- Carries the lower hinge pin of a fold-out pull handle on the side wall of a rack enclosure.
- Datum: x outward from the wall's outer face, y rearward from the front grille, z up from the enclosure's underside.
- Pin: 5 mm diameter, upright, at x 12.5, y 7.5, from z 17.4 to 82.4. It turns with the handle.
- The handle's lugs, a catch and two springs surround the pin. They need z 21.8 to 77 clear, and a washer rests at z 21.8.
- The handle swings 90 degrees, from lying across the front to pointing forward. From z 23 up, its flat back passes 7.5 mm from the pin's axis, from the pin's front round to its outer side. When it is open, the catch lies on the bracket's back and stops it.
- An M3 screw passes into the wall at y 15, z 62.
- The rack post starts at y 26, and another part starts at z 88.5.
- The wall is flat and free from z 18 to 80.5. Above that it steps outward by 2 mm.
- Load: up to 250 N forward on the pin.
- Indoor use, dry air.
- Right and left walls are mirror images, with one bracket on each: 8,000 a year.

The pin needs support above and below the stack around it, so I fold a U from 1.9 mm galvanised steel: a back on the wall and two arms, 60 mm high overall. That leaves 56.2 mm between the arms, enough for the stack.

If one arm takes the full 250 N, the pin bears on it with 250 / (5 x 1.9) = 26 MPa. The arm is 21.5 mm deep in the direction of pull, so bending is 250 x 12.5 / 146 = 21 MPa. The thickness is therefore ample.

The pin holes are 5.25 mm, so that the pin turns freely. The arms end 6 mm beyond the pin's axis, with 5 mm corner radii. Their front corners thus reach 7.24 mm from the axis, and the handle's back clears them by 0.26 mm.

The screw sits 12.1 mm above the middle. I pierce a second hole 12.1 mm below it, and the same bracket turned over fits the left wall. A blanking die and two brake bends suit 8,000 a year, and the flat back can be spot-welded.

CAD program (FreeCAD, mm):

```python
"""Hinge bracket, as it sits on the right wall.

x starts at the enclosure's middle, so the wall's outer face is at x 216.
z starts at the bracket's mid-height, 49.9 above the enclosure's underside.
"""

import FreeCAD as App
import Part
from FreeCAD import Vector

HEAVY = 1.9
M3_CLEAR = 3.4
SIDES = (1, -1)
LOW_X = 216
BRACKET_SCREW = (15, 62)
PIVOT = (228.5, 7.5)
PIN_D = 5
BRACKET_Z = 49.9
BRACKET_H = 60

LOW_Y, HIGH_Y = 0.5, 22
tip = PIVOT[0] + 6
length, width = tip - LOW_X, HIGH_Y - LOW_Y

X_AXIS, Y_AXIS, Z_AXIS = Vector(1, 0, 0), Vector(0, 1, 0), Vector(0, 0, 1)


def edges_at(shape, x, direction):
    """Edges that lie at x and run along direction."""
    return [
        e
        for e in shape.Edges
        if abs(e.CenterOfMass.x - x) < 1e-4
        and abs(e.tangentAt(e.FirstParameter).dot(direction)) > 0.999
    ]


# Sheet folded into a U, with an inside radius of one thickness
inside_h = BRACKET_H - 2 * HEAVY
inside = Part.makeBox(length, width, inside_h, Vector(LOW_X + HEAVY, LOW_Y, -inside_h / 2))
inside = inside.makeFillet(HEAVY, edges_at(inside, LOW_X + HEAVY, Y_AXIS))

bracket = Part.makeBox(length, width, BRACKET_H, Vector(LOW_X, LOW_Y, -BRACKET_H / 2))
bracket = bracket.makeFillet(2 * HEAVY, edges_at(bracket, LOW_X, Y_AXIS))
bracket = bracket.cut(inside)
bracket = bracket.makeFillet(5, edges_at(bracket, tip, Z_AXIS))

pivot_hole = Part.makeCylinder(
    (PIN_D + 0.25) / 2, BRACKET_H, Vector(*PIVOT, -BRACKET_H / 2), Z_AXIS
)
screw_holes = [
    Part.makeCylinder(
        M3_CLEAR / 2,
        HEAVY,
        Vector(LOW_X, BRACKET_SCREW[0], s * (BRACKET_SCREW[1] - BRACKET_Z)),
        X_AXIS,
    )
    for s in SIDES  # one for each side
]

result = bracket.cut([pivot_hole] + screw_holes)
Part.show(result)
```
